Two of these form the ends of a rolling cage round a 30 g quadcopter, so 400,000 are made a year. Measure z outward along the axle from the rim's inner face. Six cross rods end in fittings on a 101.4 mm circle, evenly spaced, their 3.5 mm flanges bearing at z −1.5. At the centre a plug's 3.9 mm flange bears at z 19.7. Fittings and plug all have a split head: a 2.2 mm neck, 2.75 mm long, then a 2.8 mm barb with a 1.7 mm tip. Propeller tips sweep out to z 15.3 at radius 25 mm, and to radius 42.5 mm near z 0. The wheel may be at most 120 mm across and reach z 29. It rolls on floors and walls, must let air through, and should take half of a 1 m fall, 0.15 J.

It must be light, open to the air and able to bend, which points to PA6, moulded in one piece along the axle with the sprue on the hub.

- The rim is 120 mm across, 1.8 mm wide and 1.1 mm thick. Six ribs follow a dome that clears the blades by 6.7 mm along the axle and 13.5 mm at the lugs, and meet at the hub, with a ring of 54 mm between.
- The ribs narrow from 1.7 mm at the rim, where bending is greatest, to 1.3 mm at the hub. This also gives the draft.
- The rim widens to a lug at each rib. Lug and hub holes are 2.2 mm, to fill with the necks, and 2.6 mm long, which leaves 0.15 mm behind the barbs. Funnels of 2.9 mm catch tips that come 0.6 mm off centre.
- The hub plug's barb lies in a recess 0.8 mm deep.

The fall is not met. The ribs begin to yield at an estimated 4.4 N and 13 mm a wheel, which is ½ × 4.4 N × 13 mm = 0.029 J of the 0.15 J, and may keep a bend. Thicker ribs would cost mass and shade the rotors.

The blades stay clear until the ribs yield, but not in the whole fall. With a rim of 105 mm, which suits rods on a 101.4 mm circle, a knock from ahead or behind would bring the lugs to the propeller tips after about 6 mm, at 3 N a wheel and ½ × 3 N × 6 mm = 0.009 J, well before its ribs yield at 5 N and 10 mm. So the rim takes all of the 120 mm allowed, with the lugs and the ribs' dome 7.5 mm further out, for about 0.2 g more a wheel. That leaves 13.5 mm at the lugs, against an estimated 10 mm × (120/105)² = 13 mm of give at yield. The 0.15 J fall, if it lands on nose or tail, still reaches the blades: at 5 N × 105/120 = 4.4 N, the wheel takes up only ½ × 4.4 N × 13.5 mm = 0.03 J before they touch.

The cage's designer is asked to move the rods from the 101.4 mm circle to one of 116.4 mm, for which the lugs are drawn. Rods and fittings stay the same, as only the wheels hold them.

The part in CadQuery (millimetres):

```python
"""Wheel. Axis z, pointing outward; the rim's inner face is z = 0."""

import math
import cadquery as cq

RIM_R, RIM_WIDTH, WHEEL_WALL = 60.0, 1.8, 1.1   # as large as allowed, to keep the lugs 13.5 off the propeller tips
RIM_X = 25.2                                    # inner face of a rim, from the middle of the axle
DOME_DEPTH, DOME_FLAT_R, DOME_ARC = 22.0, 31.4, 25.0
RIB_WIDTH, RIB_DRAFT, RING_R, HUB_R, WEB_FILLET = 1.75, 0.55, 27.0, 4.5, 1.4
RODS = 6
ROD_CIRCLE_R = 58.2
LUG_R, LUG_ANGLES = 56.0, (5.0, 8.5, 13.0)      # a lug's inner edge; half angles of its flat, its flank and its run-out
BOSS_D, BOSS_HEIGHT, LUG_HOLE, LUG_FILLET = 3.5, 1.5, 2.2, 2.5
FUNNEL_D, FUNNEL_DEPTH = 2.9, 0.6               # catches a snap head that comes 0.6 off centre
HUB_BOSS_D, HUB_STEP, HUB_RECESS = 3.9, (4.8, 0.6), (3.4, 0.8)      # the last two: diameter and height
FITTING_X = RIM_X - BOSS_HEIGHT
PLUG_X = FITTING_X + DOME_DEPTH - HUB_RECESS[1]


def polar(radius, degrees):
    return radius * math.cos(math.radians(degrees)), radius * math.sin(math.radians(degrees))


def lean(height, degrees):
    """How far a drafted wall moves over its height."""
    return abs(height) * math.tan(math.radians(degrees))


def dome(lift):
    """The room under the dome's middle surface, grown by lift."""
    top, arc = DOME_DEPTH + WHEEL_WALL / 2, DOME_ARC + lift
    foot = DOME_FLAT_R + math.sqrt(arc**2 - (top - DOME_ARC) ** 2)
    return (
        cq.Workplane("XZ")
        .lineTo(0, top + lift)
        .lineTo(DOME_FLAT_R, top + lift)
        .tangentArcPoint((foot, 0), relative=False)
        .close()
        .revolve(360, (0, 0, 0), (0, 1, 0))
    )


def window_section(ring_side, z):
    """One window's outline at height z."""
    half = RIB_WIDTH / 2 - lean(z + 1, RIB_DRAFT)
    x, y = polar(2 * half, 180 / RODS)
    dx, dy = polar(2 * RIM_R, 360 / RODS)
    section = cq.Sketch().polygon([(x, y), (x + 2 * RIM_R, y), (x + dx, y + dy), (x, y)])
    if ring_side > 0:
        section = section.circle(RING_R + half, mode="s")
    else:
        section = section.circle(RING_R - half, mode="i").circle(HUB_R + half, mode="s")
    corners = cq.selectors.BoxSelector((0, 0, -1), (LUG_R, LUG_R, 1))
    section = section.vertices(corners).fillet(WEB_FILLET + RIB_WIDTH / 2 - half).reset()
    return section.moved(cq.Location(cq.Vector(0, 0, z)))


def wheel_windows():
    """The two openings between neighbouring ribs, inside and outside the end ring. They widen toward the hub, for draft."""
    inner, outer = [
        cq.Workplane("XY")
        .placeSketch(window_section(ring_side, -1), window_section(ring_side, DOME_DEPTH + 2))
        .loft(ruled=True)
        for ring_side in (-1, 1)
    ]
    return inner.union(outer)


flat, flank, run_out = LUG_ANGLES
rim_inside = RIM_R - RIM_WIDTH

# Dome, cut to ribs, end ring and hub
wheel = dome(WHEEL_WALL / 2).cut(dome(-WHEEL_WALL / 2))
windows = wheel_windows()
for at in range(0, 360, 360 // RODS):
    wheel = wheel.cut(windows.rotate((0, 0, 0), (0, 0, 1), at))

# Rim, widened to a lug at each rib
opening = cq.Workplane("XY").moveTo(*polar(LUG_R, -flat))
for at in range(0, 360, 360 // RODS):
    after = at + 360 // RODS
    opening = (
        opening.threePointArc(polar(LUG_R, at), polar(LUG_R, at + flat))
        .threePointArc(polar(rim_inside - 0.7, at + flank), polar(rim_inside, at + run_out))
        .threePointArc(polar(rim_inside, (at + after) / 2), polar(rim_inside, after - run_out))
        .threePointArc(polar(rim_inside - 0.7, after - flank), polar(LUG_R, after - flat))
    )
opening = (
    opening.close()
    .extrude(WHEEL_WALL)
    .edges("|Z")
    .filter(lambda e: math.hypot(e.Center().x, e.Center().y) < LUG_R + 0.1)
    .fillet(LUG_FILLET)
)
rim = cq.Workplane("XY").circle(RIM_R).extrude(WHEEL_WALL).faces(">Z").edges().chamfer(0.25).cut(opening)
wheel = wheel.union(rim)

# Bosses for the snap fittings; the hub's is stepped, and its head lies in a recess
lugs = [(*polar(ROD_CIRCLE_R, at), -BOSS_HEIGHT) for at in range(0, 360, 360 // RODS)]
hub = (0, 0, PLUG_X - RIM_X)
for lug in lugs:
    wheel = wheel.union(cq.Workplane("XY", origin=lug).circle(BOSS_D / 2).extrude(BOSS_HEIGHT))
hub_boss = (
    cq.Workplane("XY", origin=hub)
    .circle(HUB_BOSS_D / 2)
    .extrude(DOME_DEPTH - hub[2])
    .union(cq.Workplane("XY", origin=(0, 0, DOME_DEPTH)).circle(HUB_STEP[0] / 2).extrude(-HUB_STEP[1]))
)
recess = (
    cq.Workplane("XY", origin=(0, 0, DOME_DEPTH + WHEEL_WALL))
    .circle(HUB_RECESS[0] / 2)
    .extrude(-HUB_RECESS[1])
)
wheel = wheel.union(hub_boss).cut(recess)

funnel_hole = (
    cq.Workplane("XZ")
    .polyline([
        (0, 0),
        (FUNNEL_D / 2, 0),
        (LUG_HOLE / 2, FUNNEL_DEPTH),
        (LUG_HOLE / 2, BOSS_HEIGHT + WHEEL_WALL),
        (0, BOSS_HEIGHT + WHEEL_WALL),
    ])
    .close()
    .revolve(360, (0, 0, 0), (0, 1, 0))
)
for place in (*lugs, hub):
    wheel = wheel.cut(funnel_hole.translate(place))

result = wheel
```
